A small gearmotor lies inside a robot finger and drives the tip through bevel gears. Something has to hold it and steady its shaft. Origin: the shaft at the gearbox's face; z along the shaft, y to the finger's back.

- Gearmotor: 12 × 10 mm face, 4 mm pilot 0.6 mm high, two M1.6 threads at x = ±4.5, 3 mm shaft, 0.237 N m at the peak.
- Near the pinion the shaft needs a bush, 4 mm outside and 2 mm long, which takes 116 N. A shim turns at z = 4.9.
- A ring magnet, 5 mm across and 1 mm thick, sits on the shaft at z = 2. It goes in from the front. A sensor board 5 mm wide reaches it from behind, its underside at y = 5.
- The finger's carrier has a flat at y = 7.5, screwed through from behind at x = ±4.3, z = 2.4. From z = 4.95 up, two lugs stand 9.6 mm apart, their fronts at y = 4.5.
- The curling fingertip sweeps past: at |x| > 5, in front of y = 4.5, stay below z = 1.3, screw heads included.
- 750 a year.

The motor's own bearing would have to take the tooth force on an overhanging shaft, so the mount carries a bush right under the shim. I mill it from 7075. One 4 mm reamed bore takes both the motor's pilot and the bush, which keeps them in line.

The front is only a plate 0.8 mm thick, because the fingertip passes over it. The screw heads are let in by 0.2 mm and end at z = 1.1. The motor's torque puts 0.237 N m / 9 mm = 26 N on each screw.

Round the shaft a nose 5.6 mm wide rises to z = 4.85. A slot through it, 2.05 mm high, lets the magnet in, so the bush's ring hangs on a neck 5.6 × 2 mm. 116 N at 2.8 mm bends that neck with about 31 MPa.

Behind the nose a thick bar lies against the carrier's flat and takes the two M1.6 threads. A 5.4 mm channel through it brings the board to the magnet. Its two ears fit between the lugs with 0.02 mm on each side, and so place the mount sideways.

CAD program (CadQuery, mm):

```python
"""Motor mount. A plate for the gearmotor, a nose for the bush with a slot for the magnet, and a bar whose two ears lie between the carrier's lugs."""

import cadquery as cq

MIDDLE_Y = 3.5
PRINT_PLAY = 0.2
SHIM = 0.2
SLIP = 0.02
END_PLAY = 0.05
LEAD_IN = 0.3
FORK_OUT = 7.2
SMALL_CUTTER_R = 1.7
N20_THICK = 10
N20_HOLE_X = 4.5
TIP_PINION_BACK = 5.7
TIP_APEX = 10.8
TIP_SHIM_Z = TIP_APEX - TIP_PINION_BACK - SHIM
MOTOR_BUSH = (4, 2)
MOUNT_PLATE, MOUNT_NOSE_R, MOUNT_TOP, MOUNT_EAR_TOP, MOUNT_CHANNEL = 0.8, 2.8, TIP_SHIM_Z - END_PLAY, 6.2, 2.7
MOUNT_SCREWS = [(-4.3, 2.4), (4.3, 2.4)]  # x, z from the gearmotor's face
MOTOR_HEAD_HOLE, MOTOR_SCREW_Z = 3.3, 0.6  # the skirt of a curled tip passes over the plate and these heads
SPINE_FRONT = 11
LUG_FRONT = 8
LUG_IN = 4.8
CLEAR = {1.6: 1.8, 2: 2.2, 3: 3.4, 5: 5.5}
MOUNT_BAR, MOUNT_BACK = LUG_FRONT - MIDDLE_Y, SPINE_FRONT - MIDDLE_Y


def block(x, y, z):
    """A box between the given pairs of faces."""
    size = [abs(b - a) for a, b in (x, y, z)]
    return cq.Workplane("XY").box(*size, centered=False).translate((min(x), min(y), min(z)))


plate = (
    block((-FORK_OUT, FORK_OUT), (-MOUNT_NOSE_R, MOUNT_BACK), (0, MOUNT_PLATE))
    .edges("|Z and <Y")
    .fillet(2.5)
)

# nose and bar
right = [(MOUNT_NOSE_R, -MOUNT_NOSE_R), (MOUNT_NOSE_R, MOUNT_BAR), (FORK_OUT, MOUNT_BAR), (FORK_OUT, MOUNT_BACK)]
nose = (
    cq.Workplane("XY")
    .polyline(right + [(-x, y) for x, y in reversed(right)])
    .close()
    .extrude(MOUNT_TOP)
    .edges("|Z and <Y")
    .fillet(2.5)
    .edges("|Z")
    .edges(cq.selectors.BoxSelector((-3, MOUNT_BAR - 0.5, -1), (3, MOUNT_BAR + 0.5, MOUNT_TOP + 1)))
    .fillet(SMALL_CUTTER_R)
)

# bore for the bush, with a lead-in at both ends
mount = (
    plate.union(nose)
    .copyWorkplane(cq.Workplane("XY", origin=(0, 0, MOUNT_TOP)))
    .hole(MOTOR_BUSH[0])
    .edges(cq.selectors.BoxSelector((-2.5, -2.5, -1), (2.5, 2.5, MOUNT_TOP + 1), boundingbox=True))
    .edges("%CIRCLE")
    .chamfer(LEAD_IN / 2)
)

# ears, channel and the slot for the magnet
mount = (
    mount.union(block((SLIP - LUG_IN, LUG_IN - SLIP), (MOUNT_BAR, MOUNT_BACK), (MOUNT_TOP, MOUNT_EAR_TOP)))
    .cut(block((-MOUNT_CHANNEL, MOUNT_CHANNEL), (N20_THICK / 2 - PRINT_PLAY, MOUNT_BACK), (0, MOUNT_TOP)))
    .cut(block((-MOUNT_CHANNEL, MOUNT_CHANNEL), (0, MOUNT_BACK), (MOUNT_TOP, MOUNT_EAR_TOP)))
    .cut(block((-MOUNT_NOSE_R, MOUNT_NOSE_R), (-MOUNT_NOSE_R, MOUNT_NOSE_R), (MOUNT_PLATE, MOUNT_TOP - MOTOR_BUSH[1])))
)

# screws into the gearmotor, and tapped holes from the back
result = (
    mount.copyWorkplane(cq.Workplane("XY", origin=(0, 0, MOUNT_PLATE)))
    .pushPoints([(side * N20_HOLE_X, 0) for side in (1, -1)])
    .cboreHole(CLEAR[1.6], MOTOR_HEAD_HOLE, MOUNT_PLATE - MOTOR_SCREW_Z)
    .copyWorkplane(cq.Workplane("XZ", origin=(0, MOUNT_BACK, 0)))
    .pushPoints(MOUNT_SCREWS)
    .circle(1.6 / 2)
    .cutBlind(MOUNT_BACK - MOUNT_BAR + 0.5)
)
```
